The carriage turns a lead screw's rotation into 1,000 N of push or pull on furniture brackets. Datum: its middle, on the screw's axis; x along the track, z up.

- Screw: trapezoidal 14 x 9, three starts, greased steel.
- Track: two aluminium profiles, 36 wide and 34 high round the axis, walls 1.8, plus a channel to y = 38 between z = 5.5 and 17. They leave openings at y = ±18, from z = -3 to +3 at y = -18 and to 15.2 at y = +18, where the channel is open to the inside; its floor starts at y = 25.
- Brackets: faces at y = ±49, each with an M8 at x = 0 and M6 at ±22, all at z = 0.
- Limit switches in the channel: plunger tips at y = 16.9, z = 11.8, tripping at 18.1, when 20.5 mm from the carriage's middle, and bottoming at 20.6.
- Beam: 26 mm below the axis. At full stroke the front reaches over the track's foot, a 2.5 mm plate on the beam, and over its two M6 heads at y = ±33, 10 mm above the beam.

20,000 a year.

The force starts inside the track and is wanted outside, on both flanks. One acetal moulding does the whole path: nut, two fins through the openings, and a frame round the track. Acetal also runs well on greased steel, so no separate nut is needed. The thread is cut after moulding. Its 27 mm carry 1,000 N over about 530 mm², 1.9 MPa. The fins are 4 mm thick and 68 long, under 2 MPa in shear.

Slides form the tunnel, so it has draft from the middle outward. Draft would let the carriage rock, so narrow straight pads with 0.2 mm of play guide it to both ends.

Holes of 9.6 and 8 mm take heat-set inserts, flush with the ribs at ±49. A cam at y = 19.4 presses the plungers half way between trip and bottom, with 30° ramps. Notches 15 mm wide under the front rib clear the bolt heads.

The part in build123d (millimetres):

```python
"""Carriage."""

from math import radians, tan
from build123d import *

AXIS_Z = 26
DRAFT = 0.5
SLOPE = tan(radians(DRAFT))
LEAD_IN, ROOT_R = 0.5, 0.8
RIB = 2.6
SCREW_LEAD = 9
SCREW_STARTS = 3
FLANK = 15
SCREW_PITCH = SCREW_LEAD / SCREW_STARTS
NUT_GROOVE = 1.15
THREAD_LEAD_IN = 2  # the cones on which screw and nut meet
NUT_BORE, NUT_ROOT_D, NUT_D, NUT_L, NUT_CLEAR_D = 11, 14.5, 20, 27, 15
THREAD_FROM = 149
TRACK_Y, TRACK_Z, TRACK_R = 18, 17, 1.5
CHANNEL_Y, CHANNEL_Z = 38, 5.5
TRACK_WALL = 1.8
CARRIAGE_X, CARRIAGE_L, CARRIAGE_W, CARRIAGE_H = 142.5, 68, 96, 45
CARRIAGE_RIB, RIB_PROUD, MIDDLE_RIB_X = 3.2, 1, 11.3
SKIN, DECK_Z, HUMP_R = 3, 13, 5
SLIDE_PLAY, PAD_PLAY, PAD_W, TUNNEL_LEAD_IN = 0.35, 0.2, 3, 1
PADS = [(-13, TRACK_Z), (13, TRACK_Z), (32, TRACK_Z), (-13, -TRACK_Z), (13, -TRACK_Z), (-TRACK_Y, 11), (-TRACK_Y, -11), (TRACK_Y, -11), (CHANNEL_Y, 11)]
FIN_T, GUIDE_T = 4, 2.6
FIXING_Y = CARRIAGE_W / 2 + RIB_PROUD  # a bracket bears on the inserts, which stand as high as the ribs
INSERT_L, INSERT_PITCH, INSERT_ROOM = 10, 22, 0.5
INSERT_HOLES = {8: 9.6, 6: 8}  # by thread, as the inserts' makers ask
FIXINGS = [(0, 8, 16), (-INSERT_PITCH, 6, 14), (INSERT_PITCH, 6, 14)]  # x, thread, boss
BOLT_ROOM_W, BOLT_ROOM_Z = 15, 11  # over the foot's M6 bolts and washers, from the floor
CAM_BACK, CAM_FOOT, CAM_Z, CAM_HALF, CAM_DROP, CAM_ANGLE = 15.5, 4, 13.3, 18, 3, 30
CAM_RAMP = CAM_DROP / tan(radians(CAM_ANGLE))
FOOT_HOLE_Y = 33
CARRIER_Y = 22
SWITCH_HOLE_Y = 6.6
PLUNGER_TRIP = 10.5
PLUNGER_HOME = 8
SWITCH_Y = CARRIER_Y + SWITCH_HOLE_Y
CAM_Y = SWITCH_Y - (PLUNGER_TRIP + PLUNGER_HOME) / 2  # half way through the overtravel: 1.25 each way for play and scatter


def span(u0, u1, v0, v1):
    """Corners of a rectangle between its edges."""
    (u0, u1), (v0, v1) = sorted((u0, u1)), sorted((v0, v1))
    return [(u0, v0), (u1, v0), (u1, v1), (u0, v1)]


def at_y(y):
    """The sketch plane (x, z) at that y; its normal is -Y."""
    return Plane.XZ.offset(-y)


def turned(profile, axis=Axis.Z, rounded=()):
    """A solid of revolution from (radius, place along the axis) points; those in rounded get a fillet."""
    plane = Plane.YX if axis == Axis.X else Plane.XY if axis == Axis.Y else Plane.XZ
    with BuildPart() as body:
        with BuildSketch(plane) as half:
            Polygon(*profile, align=None)
            for corner in rounded:
                fillet(half.vertices().sort_by_distance(corner)[0], ROOT_R)
        revolve(axis=axis)
    return body.part


def drafted(sketch, amount, angle=DRAFT):
    """An extrusion whose sides lean in by the draft angle."""
    face = sketch.faces()[0]
    way = face.normal_at() * (1 if amount > 0 else -1)
    with BuildPart() as prism:
        extrude(sketch, abs(amount), dir=way)
        sides = [side for side in prism.faces() if abs(side.normal_at().dot(way)) < 0.01]
        draft(sides, Plane(face.center(), z_dir=way), angle)
    return prism.part


def drafted_polygon(plane, corners, amount, angle=DRAFT):
    with BuildSketch(plane) as outline:
        Polygon(*corners, align=None)
    return drafted(outline.sketch, amount, angle)


def helical_groove(root_d, open_d, width, flank, lead):
    """One right-handed turn of a thread's groove about Z, starting on +X at z = 0."""
    flare = abs(open_d - root_d) / 2 * tan(radians(flank))
    with BuildPart() as groove:
        with BuildLine() as path:
            Helix(lead, lead, root_d / 2)
        with BuildSketch(Plane.XZ):
            Polygon((root_d / 2, -width / 2), (open_d / 2, -width / 2 - flare), (open_d / 2, width / 2 + flare), (root_d / 2, width / 2), align=None)
        sweep(path=path.line, is_frenet=True)
    return groove.part


def track_outline(grow=0.0):
    """The envelope of both profiles in (y, z): a square round the screw, and the switch channel."""
    y, z = TRACK_Y + grow, TRACK_Z + grow
    with BuildSketch() as outline:
        Polygon((-y, -z), (y, -z), (y, CHANNEL_Z - grow), (CHANNEL_Y + grow, CHANNEL_Z - grow), (CHANNEL_Y + grow, z), (-y, z), align=None)
        fillet(outline.vertices().sort_by_distance((y, CHANNEL_Z - grow))[1:], TRACK_R + grow)
    return outline.sketch


def track_lead_in(mouth, way, play, size=LEAD_IN):
    """The flare of an opening for the track, whose mouth lies at that x and looks that way."""
    with BuildPart() as flare:
        loft([Plane.YZ.offset(mouth - way * size) * track_outline(play), Plane.YZ.offset(mouth) * track_outline(play + size)], ruled=True)
    return flare.part


def bolt_rooms(length):
    """Two notches under the carriage's front rib, from behind it toward +X, which let it run over the foot's bolts"""
    with BuildPart() as rooms:
        for s in (1, -1):
            with BuildSketch(Plane.YZ.offset(CARRIAGE_L / 2 - CARRIAGE_RIB - 1), mode=Mode.PRIVATE) as notch:
                with Locations((s * FOOT_HOLE_Y, -AXIS_Z)):
                    RectangleRounded(BOLT_ROOM_W, 2 * BOLT_ROOM_Z, 2)
            add(drafted(notch.sketch, length, -2 * DRAFT))
    return rooms.part


def carriage_moulding(bore=NUT_BORE):
    """Frame, fins and nut in one piece, before the thread is cut."""
    half, side_y = CARRIAGE_L / 2, CARRIAGE_W / 2
    wrap = SLIDE_PLAY + SKIN
    end_rib = half - CARRIAGE_RIB / 2
    rib_xs = [-end_rib, -MIDDLE_RIB_X, MIDDLE_RIB_X, end_rib]
    shelf = CHANNEL_Z - SLIDE_PLAY

    def sideways(corners, reach, radius):
        with BuildPart() as block:
            add(drafted_polygon(Plane.XZ, corners, abs(reach)))
            fillet(block.edges().group_by(Axis.Y)[0].filter_by(Axis.X), radius)
        return block.part if reach < 0 else block.part.mirror(Plane.XZ)

    def side_pockets(side, floor, z0, z1):
        with BuildPart() as pockets:
            for a, b in zip(rib_xs, rib_xs[1:]):
                add(drafted_polygon(at_y(-side_y), span(a + CARRIAGE_RIB / 2 - 0.3, b - CARRIAGE_RIB / 2 + 0.3, z0, z1), floor - side_y))
            for x, _, boss in FIXINGS:
                with Locations((x, 0, 0)):
                    add(turned([(0, -side_y), (boss / 2, -side_y), (boss / 2 + side_y * SLOPE, 0), (0, 0)], Axis.Y), mode=Mode.SUBTRACT)
                    add(drafted_polygon(Plane.XZ, span(-RIB / 2, RIB / 2, -DECK_Z, DECK_Z), side_y), mode=Mode.SUBTRACT)
        return pockets.part if side < 0 else pockets.part.mirror(Plane.XZ)

    with BuildPart() as carriage:
        for s in (1, -1):
            add(sideways(span(-half, half, -TRACK_Z - wrap, TRACK_Z + wrap), s * (TRACK_Y + wrap), HUMP_R))
            add(sideways(span(-half, half, -DECK_Z, DECK_Z), s * side_y, 0.5))
            for x in rib_xs:
                add(sideways(span(x - CARRIAGE_RIB / 2, x + CARRIAGE_RIB / 2, -CARRIAGE_H / 2, CARRIAGE_H / 2), s * FIXING_Y, 2))
        add(sideways(span(-half, half, 0, TRACK_Z + wrap), CHANNEL_Y + wrap, HUMP_R))
        add(bolt_rooms(2 * CARRIAGE_RIB), mode=Mode.SUBTRACT)
        # cored side faces with three bosses each
        for side, floor, z0, z1 in ((-1, TRACK_Y, 1, DECK_Z - SKIN), (-1, TRACK_Y, SKIN - DECK_Z, -1), (1, TRACK_Y, SKIN - DECK_Z, shelf - SKIN), (1, CHANNEL_Y, shelf, DECK_Z - SKIN)):
            add(side_pockets(side, floor + wrap, z0, z1), mode=Mode.SUBTRACT)
        for x, thread, boss in FIXINGS:
            seat, core, step = INSERT_HOLES[thread] / 2, thread / 2 - 0.1, FIXING_Y - INSERT_L - INSERT_ROOM
            pad = [(0, side_y), (boss / 2 - 0.2, side_y), (boss / 2 - 0.3, FIXING_Y), (0, FIXING_Y)]
            hole = [(0, FIXING_Y), (seat + INSERT_L * SLOPE / 2, FIXING_Y), (seat - INSERT_L * SLOPE / 2, step), (core, step), (core - 0.2, TRACK_Y + wrap), (0, TRACK_Y + wrap)]
            for s in (1, -1):
                with Locations((x, 0, 0)):
                    add(turned([(r, s * y) for r, y in pad], Axis.Y))
                    add(turned([(r, s * y) for r, y in hole], Axis.Y), mode=Mode.SUBTRACT)
        # the tunnel for the track, drafted to both ends, less the nut, its fins and guides and the switch cam
        with BuildPart(mode=Mode.SUBTRACT):
            add(drafted(Plane.YZ * track_outline(SLIDE_PLAY), -half, -DRAFT))
            with BuildSketch(Plane.YZ):  # narrow pads without draft guide it up to both ends
                with Locations(*PADS):
                    Rectangle(PAD_W, PAD_W)
                add(track_outline(PAD_PLAY), mode=Mode.SUBTRACT)
            extrude(amount=-half, mode=Mode.SUBTRACT)
            add(track_lead_in(-half, -1, PAD_PLAY, TUNNEL_LEAD_IN))
            add(drafted_polygon(Plane.YZ, span(-TRACK_Y - 2, TRACK_Y + 2, -FIN_T / 2, FIN_T / 2), -half), mode=Mode.SUBTRACT)
            with BuildPart(mode=Mode.SUBTRACT):  # the guides that back the profiles from inside
                with BuildSketch(Plane.XZ) as guides:
                    guide = TRACK_Z - TRACK_WALL - PAD_PLAY
                    Polygon(*span(-half, 0, -guide, guide), align=None)
                    chamfer(guides.vertices().group_by(Axis.X)[0], TUNNEL_LEAD_IN)
                extrude(amount=GUIDE_T, both=True)
                add(drafted_polygon(Plane.YZ, span(-GUIDE_T / 2, GUIDE_T / 2, -TRACK_Z, TRACK_Z), -half), mode=Mode.INTERSECT)
            add(turned([(0, 0), (NUT_D / 2, 0), (NUT_D / 2 - half * SLOPE, -half), (0, -half)], Axis.X), mode=Mode.SUBTRACT)
            add(drafted_polygon(Plane.YZ, span(CAM_BACK, TRACK_Y + 2, CAM_FOOT, CAM_FOOT + SKIN), -CAM_HALF - CAM_RAMP), mode=Mode.SUBTRACT)
            with BuildPart(mode=Mode.SUBTRACT) as cam:
                add(drafted_polygon(Plane.YZ, span(CAM_BACK, CAM_Y + CAM_HALF * SLOPE, CAM_FOOT + 1, CAM_Z), -CAM_HALF - CAM_RAMP))
                nose = cam.faces().sort_by(Axis.X)[0]
                chamfer(nose.edges().sort_by(Axis.Y)[-1], CAM_DROP, CAM_RAMP, reference=nose)
            mirror(about=Plane.YZ)
        add(turned([(0, -half), (NUT_CLEAR_D / 2 + 0.4, -half), (NUT_CLEAR_D / 2, half - NUT_L - THREAD_LEAD_IN), (bore / 2, half - NUT_L), (bore / 2, half), (0, half)], Axis.X), mode=Mode.SUBTRACT)
    return carriage.part


NUT_PHASE = (THREAD_FROM + SCREW_PITCH / 2 - CARRIAGE_X) % SCREW_PITCH  # where a groove of the nut crosses +Y

first = int((CARRIAGE_L / 2 - NUT_L - SCREW_LEAD) // SCREW_PITCH) - 1
with BuildPart() as carriage:
    add(carriage_moulding())
    # the thread is cut, as the moulds have no unscrewing core
    with Locations(*[Plane.YZ.offset(NUT_PHASE + k * SCREW_PITCH) for k in range(first, int(CARRIAGE_L / 2 // SCREW_PITCH) + 1)]):
        add(helical_groove(NUT_ROOT_D, NUT_BORE - 0.4, NUT_GROOVE, FLANK, SCREW_LEAD), mode=Mode.SUBTRACT)

result = carriage.part
```
